This bracket fixes a PCIe card, with the drive it carries, to a full-height chassis; 10,000 are needed a year. Measure up from the card's finger tips, inward from the bracket's outer face and across from its board-side edge: the PCIe plate is 18.42 mm wide, its 10.2 mm tongue ends 15.16 below the tips, and its top tab rests on the chassis at 104.86, reaching 11.43 outward with a 4.42 mm screw slot centred 5.08 out, from 0 across to an open end at -3.17. The board is 1.57 mm thick, its back lies 1.27 across, and its two 3.18 mm holes are 7.9 inward at heights of 7.8 and 38.4; M3 x 4 screws enter from its front, users change it with only a screwdriver, and nothing inward may stand more than 2.67 behind the board. Allow 1 N for the weight of card and drive, acting 75 inward, in dry indoor air.

Everything the chassis touches is fixed, so the free choices are how to hold the board and how to keep a thin plate stiff. I use 0.8 mm DC01 strip, stamped in a progressive die, brushed and nickel plated against rust.

Two ears, 8 mm wide, fold inward under the board. Sheet alone would give an M3 screw 1.6 pitches; a collar formed 0.8 mm beyond it gives 3.2, so no nut is needed. It ends 1.6 mm behind the board, and the screw tip at 2.43.

If the host's slot gave no support, the ears would bend most across their threaded holes: 1 N x 67.1 mm / (2 x 5 x 0.8² / 6) = 63 N/mm², low for this steel.

The ledge joining the ears runs from 3.8 to 90 mm up. A lip on the opposite edge runs from 5.5 to 100.5, and both stiffen the plate. Bends have a 0.8 mm inside radius; 1 mm notches keep three flange ends from tearing.

The model, in CadQuery:

```python
"""Full-height bracket."""

import math
import cadquery as cq

KEY_U = 57.15
TAB_V = 4.5
SCREW_U, SCREW_VS = 6, (7.8, 38.4)
SCREW_D = 3
SHEET = 0.8  # stock strip for the standard's 0.86
BEND_R, CORNER_R, TAB_R = 0.8, 0.4, 1.27
FACE_U = KEY_U - 59.05
WIDTH = 18.42
FULL_LENGTH = 120.02
FULL_TOP = TAB_V + 100.36
TONGUE_L, TONGUE_IN, TONGUE_R = 7.27, 4.11, 1.91
KINK_L, KINK_ANGLE = 5.07, 5
TAB_OFFSET, TAB_INSET, CHASSIS_SLOT = 3.17, 2.54, 4.42
FULL_TAB, FULL_FLARE = 11.43, 2.92
FULL_SLOT = 5.08
NOTCH_FROM, NOTCH_TO, NOTCH_DEPTH = WIDTH - 13.97, WIDTH - 10.92, 3.81  # without the standard's two lances
SEAT_Y = WIDTH - 17.15  # the ears' face, on which the board lies
ROOT_Y = SEAT_Y + BEND_R  # both flanges start to bend this far from their edge
LIP_W, LEDGE_W, EAR_L = 0.9, 1.9, 10  # past the bend
EAR_W, COLLAR_H = 8, 0.8
LEDGE_START = SCREW_VS[0] - EAR_W / 2
FULL_LIP, FULL_LEDGE_END = (5.5, 100.5), 90
FULL_RELIEF = 1  # notches keep the flanges' ends from tearing


def outline(workplane, corners):
    """A closed wire from corners (x, y) or (x, y, radius), the first one sharp."""
    workplane = workplane.moveTo(*corners[0])
    for before, corner, after in zip(corners, corners[1:], corners[2:] + corners[:1]):
        if len(corner) == 2:
            workplane = workplane.lineTo(*corner)
            continue
        x, y, radius = corner
        point = cq.Vector(x, y)
        back = (cq.Vector(*before[:2]) - point).normalized()
        ahead = (cq.Vector(*after[:2]) - point).normalized()
        half = back.getAngle(ahead) / 2
        start = point + back * (radius / math.tan(half))
        middle = point + (back + ahead).normalized() * (radius / math.sin(half) - radius)
        end = point + ahead * (radius / math.tan(half))
        workplane = workplane.lineTo(start.x, start.y).threePointArc((middle.x, middle.y), (end.x, end.y))
    return workplane.close()


def fold(root, angle, leaf):
    """A bend and the leaf beyond it. The root plane lies on the inside face where the bend starts, y toward the leaf.

    leaf: corners, from one end of the bend round to the other.
    """
    start, end = sorted((leaf[0][0], leaf[-1][0]))
    bend = (
        cq.Workplane(root)
        .transformed(rotate=(90, 0, 0))
        .moveTo((start + end) / 2, -SHEET / 2)
        .rect(end - start, SHEET)
        .revolve(angle, (0, BEND_R), (1, BEND_R))
    )
    turn = math.radians(angle)
    plane = cq.Workplane(root).transformed(
        rotate=(angle, 0, 0), offset=(0, BEND_R * math.sin(turn), BEND_R * (1 - math.cos(turn)))
    )
    return bend.union(outline(plane, leaf).extrude(-SHEET))


def relief(x, way, edge, width):
    """Corners from the plate's edge through a relief notch to the end of a flange at x."""
    inward = 1 if edge < WIDTH / 2 else -1
    root = WIDTH / 2 - inward * (WIDTH / 2 - ROOT_Y)
    floor, side = root + inward * SHEET * 0.75, x + way * width
    return [(side, edge, CORNER_R), (side, floor, CORNER_R), (x, floor, CORNER_R), (x, root)]


tip = FULL_TOP - FULL_LENGTH  # x of the tongue's end
kink, neck = tip + KINK_L, tip + TONGUE_L
tongue_low, tongue_high = TONGUE_IN, WIDTH - TONGUE_IN
root, reach = FULL_TOP - BEND_R, FULL_TAB - BEND_R
low, high, flare = -TAB_OFFSET, WIDTH - TAB_INSET, FULL_TOP + SHEET - FULL_FLARE

plate = [
    (kink, tongue_low),
    (neck, tongue_low, CORNER_R),
    (neck + TONGUE_IN, 0, CORNER_R),
    *relief(LEDGE_START, -1, 0, FULL_RELIEF),
    *relief(FULL_LEDGE_END, 1, 0, FULL_RELIEF)[::-1],
    (flare - TAB_OFFSET, 0, CORNER_R),
    (flare, low, CORNER_R),
    (root, low),
    (root, high),
    (FULL_LIP[1], high, CORNER_R),
    (FULL_LIP[1], WIDTH - ROOT_Y),
    *relief(FULL_LIP[0], -1, WIDTH, FULL_RELIEF)[::-1],
    (neck + TONGUE_IN, WIDTH, CORNER_R),
    (neck, tongue_high, CORNER_R),
    (kink, tongue_high),
]

first, second = SCREW_VS
ears = [
    (LEDGE_START, 0),
    (LEDGE_START, EAR_L, TAB_R),
    (first + EAR_W / 2, EAR_L, TAB_R),
    (first + EAR_W / 2, LEDGE_W, BEND_R),
    (second - EAR_W / 2, LEDGE_W, BEND_R),
    (second - EAR_W / 2, EAR_L, TAB_R),
    (second + EAR_W / 2, EAR_L, TAB_R),
    (second + EAR_W / 2, LEDGE_W, BEND_R),
    (FULL_LEDGE_END, LEDGE_W, BEND_R),
    (FULL_LEDGE_END, 0),
]

lip = fold(
    cq.Plane((0, WIDTH - ROOT_Y, SHEET), (1, 0, 0), (0, 0, 1)),
    90,
    [(FULL_LIP[0], 0), (FULL_LIP[0], LIP_W, CORNER_R), (FULL_LIP[1], LIP_W, CORNER_R), (FULL_LIP[1], 0)],
)
ledge = fold(
    cq.Plane((0, ROOT_Y, SHEET), (-1, 0, 0), (0, 0, 1)),
    90,
    [(-x, *rest) for x, *rest in ears],
)
tab = fold(
    cq.Plane((root, 0, 0), (0, 1, 0), (0, 0, -1)),
    90,
    [
        (low, 0),
        (low, reach, TAB_R),
        (NOTCH_FROM, reach, CORNER_R),
        (NOTCH_FROM, reach - NOTCH_DEPTH, CORNER_R),
        (NOTCH_TO, reach - NOTCH_DEPTH, CORNER_R),
        (NOTCH_TO, reach, CORNER_R),
        (high, reach, TAB_R),
        (high, 0),
    ],
)
tongue = fold(
    cq.Plane((kink, 0, 0), (0, -1, 0), (0, 0, -1)),
    KINK_ANGLE,
    [
        (-tongue_low, 0),
        (-tongue_low, KINK_L, TONGUE_R),
        (-tongue_high, KINK_L, TONGUE_R),
        (-tongue_high, 0),
    ],
)

# the chassis screw's slot, open at the tab's side
slot = (
    cq.Workplane("YZ", origin=(FULL_TOP, low, -FULL_SLOT))
    .slot2D(2 * TAB_OFFSET + CHASSIS_SLOT, CHASSIS_SLOT)
    .extrude(SHEET)
)

# extruded collars, roll-tapped M3
screws = cq.Workplane("XZ", origin=(0, SEAT_Y, 0)).pushPoints([(v, SCREW_U - FACE_U) for v in SCREW_VS])
collars = screws.circle(SCREW_D / 2 + SHEET / 2).extrude(SHEET + COLLAR_H)
holes = screws.circle(SCREW_D / 2).extrude(SHEET + COLLAR_H)

result = (
    outline(cq.Workplane("XY"), plate)
    .extrude(SHEET)
    .union(lip)
    .union(ledge)
    .union(tab)
    .union(tongue)
    .cut(slot)
    .union(collars)
    .cut(holes)
)
```
